- Carries a flap that shuts a 36 mm exhaust port, and swings it 50° on a spindle.
- Datum: the spindle's axis, at the height of the flap's centre.
- The flap's sealing face lies 17 mm from the axis, its centre 24 mm to the side.
- The flap has an 8 mm stem. A shoulder 4 mm behind the sealing face and a riveted washer, 12 mm across, 9.4 mm behind it hold whatever is between them.
- The spindle is 11.9 mm across, stainless 304. Its bush starts 11.2 mm above the datum.
- The flap must find its own seat.
- Worst torque 7 Nm, which is 292 N at the flap; gas at up to 820 °C.
- 40,000 a year.

The shape is a hub, a cranked web and an eye at right angles to the hub, which suits investment casting. It is cast nickel alloy 625, which welds to the 304 spindle and keeps more strength than 316 stainless when red hot.

The hub is 18 mm across and 18 mm long, bored 12 mm, so the spindle slides in before welding. It ends 0.2 mm short of the bush.

The eye is 5 mm thick in the flap's 5.4 mm space, and its 8.5 mm hole gives the stem 0.5 mm of play. That looseness is there to let the flap tilt until it lies flat. A plain web, though, stands 0.2 mm proud of the eye's back under the washer's rim, and 0.5 mm when the stem sits hard over towards the hub, which uses up the 0.4 mm of end play. So the back of the eye has a spot face 13 mm across, level with the eye's own face. It leaves 0.25 mm beside the washer when the stem sits hard over.

The web is 9 mm deep and tapers towards the eye. At its narrow end it is about 5.5 mm high and carries 292 N × 8 mm: 2,340 / 46 = 51 MPa. The spot face only nicks its flank; the 5 mm of height left there carries 292 N × 6.5 mm: 1,900 / 39 = 49 MPa. 316 keeps roughly 100 MPa of proof stress at 650 °C, but less at 820 °C, and proof stress covers only a short pull. Held shut at 820 °C the web creeps, and 316 breaks there in about 1,000 hours at 40 to 50 MPa, which is too weak for long spells at full torque and full heat. Alloy 625 bears roughly 90 MPa for that time, about 1.8 times the web's 51 MPa. It costs several times as much as 316, for 34 g an arm. The arm still needs a hot test.

The model, in CadQuery:

```python
"""Control arm, cast in nickel alloy 625."""

from math import acos, atan2, cos, degrees, hypot, radians, sin
import cadquery as cq


def polar(r, angle):
    return r * cos(radians(angle)), r * sin(radians(angle))


CONTROL_D = 12  # the control spindle holds the large actuator's 7 Nm at red heat
FLAP_ARM, FLAP_OFF = 24, 17
EYE_Z = (4, 9)
EYE_R = 8
STEM_D = 8
HUB_TOP = 11
SPOT_D = 13  # clears the flap's 12 mm washer, with the stem hard over

hub_r = CONTROL_D / 2 + 3


def belt(a, b):
    """The outline of a belt that runs anticlockwise round two circles (x, y, r)."""
    way = degrees(atan2(b[1] - a[1], b[0] - a[0]))
    spread = degrees(acos((a[2] - b[2]) / hypot(b[0] - a[0], b[1] - a[1])))

    def on(circle, angle):
        x, y = polar(circle[2], angle)
        return circle[0] + x, circle[1] + y

    return (
        cq.Workplane("XY")
        .moveTo(*on(a, way + spread))
        .threePointArc(on(a, way + 180), on(a, way - spread))
        .lineTo(*on(b, way - spread))
        .threePointArc(on(b, way), on(b, way + spread))
        .close()
    )


hub = cq.Workplane("XY").workplane(offset=-7).circle(hub_r).extrude(HUB_TOP + 7)

web = belt(
    (0, 0, hub_r - 2),
    (-(FLAP_ARM - EYE_R + 1.5), FLAP_OFF - sum(EYE_Z) / 2, 2.3),
).extrude(4.5, both=True)

# The sealing face, seen from the hub; z runs up the flap's stem.
eye = (
    cq.Workplane("XZ", origin=(-FLAP_ARM, FLAP_OFF, 0))
    .workplane(offset=EYE_Z[0])
    .circle(EYE_R)
    .extrude(EYE_Z[1] - EYE_Z[0])
)

# Takes the web's flank down to the eye's back, so that the flap can tilt.
spot_face = (
    cq.Workplane("XZ", origin=(-FLAP_ARM, FLAP_OFF - EYE_Z[1], 0))
    .circle(SPOT_D / 2)
    .extrude(2)
)

result = (
    hub.union(web)
    .union(eye)
    .cut(spot_face)
    .copyWorkplane(cq.Workplane("XY", origin=(0, 0, HUB_TOP)))
    .hole(CONTROL_D)
    .copyWorkplane(cq.Workplane("XZ", origin=(-FLAP_ARM, FLAP_OFF - EYE_Z[1], 0)))
    .hole(STEM_D + 0.5)
)
```
